Pipe unions in a drone's pesticide line have a loose nut that must be slipped over a plain polypropylene spigot of 35 mm diameter before anything can hold it there. A ring at the spigot's end, flush with its face, has to stop the nut and take its pull of about 700 N when tightened. The nut's lip has a bore of 35.3 mm, and its room ahead of the lip is 40 mm across; a flat seal of 26 × 39.6 mm presses on the end face. The joint must stay tight for good, at 60,000 rings a year.

The ring goes on after the nut and never comes off, so I weld it by ultrasound. That asks for the spigot's own plastic, and the ring is moulded in PP.

Its outside is 39.6 mm, as wide as the seal and 0.4 mm less than the nut's room. Its end face continues the spigot's, so the seal has its full width to press on. The nut's lip bears on the ring between 35.3 and 39.6 mm: 700 N on 253 mm² is 2.8 MPa.

The ring is 3.5 mm high, but its bore flares over the last 0.6 mm, next to the nut's lip, and does not fuse there. The other 2.9 mm give the weld 319 mm², and 2.2 MPa of shear if it fuses all over. Welds should be pulled to breaking on samples.

A gate leaves a scar, which could hold the seal off or rub in the nut. I gate the ring on its rim and set a flat 0.6 mm deep there, so the scar stays inside the circle.

The part in build123d (millimetres):

```python
"""Union collar. The nut's lip pulls on it. It is drawn as welded, without its shear joint"""

from build123d import *

SPIGOT_D = 35
UNION_COLLAR_D, UNION_COLLAR_H = 39.6, 3.5  # welded to each spigot once its nut is on


def outline(points, r=0):
    """A polygon; a third number at a point is that corner's radius, r that of the others."""
    flat = [tuple(p[:2]) for p in points]
    area = sum(a[0] * b[1] - b[0] * a[1] for a, b in zip(flat, flat[1:] + flat[:1]))
    with BuildSketch() as sketch:
        Polygon(*(flat if area > 0 else flat[::-1]), align=None)
        for p in points:
            if radius := p[2] if len(p) > 2 else r:
                fillet(sketch.vertices().sort_by_distance((*p[:2], 0))[0], radius)
    return sketch.sketch


def spun(profile, on=Plane.XY):
    """The outline (radius, height), revolved about the plane's normal."""
    with BuildPart() as part:
        revolve(Plane.XZ * outline(profile), Axis.Z)
    return on.location * part.part


bore, r = SPIGOT_D / 2, UNION_COLLAR_D / 2
with BuildPart() as part:
    add(spun([(bore, 0), (r - 0.04, 0), (r, UNION_COLLAR_H / 2), (r - 0.04, UNION_COLLAR_H), (bore + 0.15, UNION_COLLAR_H), (bore, UNION_COLLAR_H - 0.6)]))
    split(bisect_by=Plane.YZ.offset(r - 0.6), keep=Keep.BOTTOM)  # a flat keeps the gate's scar off seal and nut

result = part.part
```
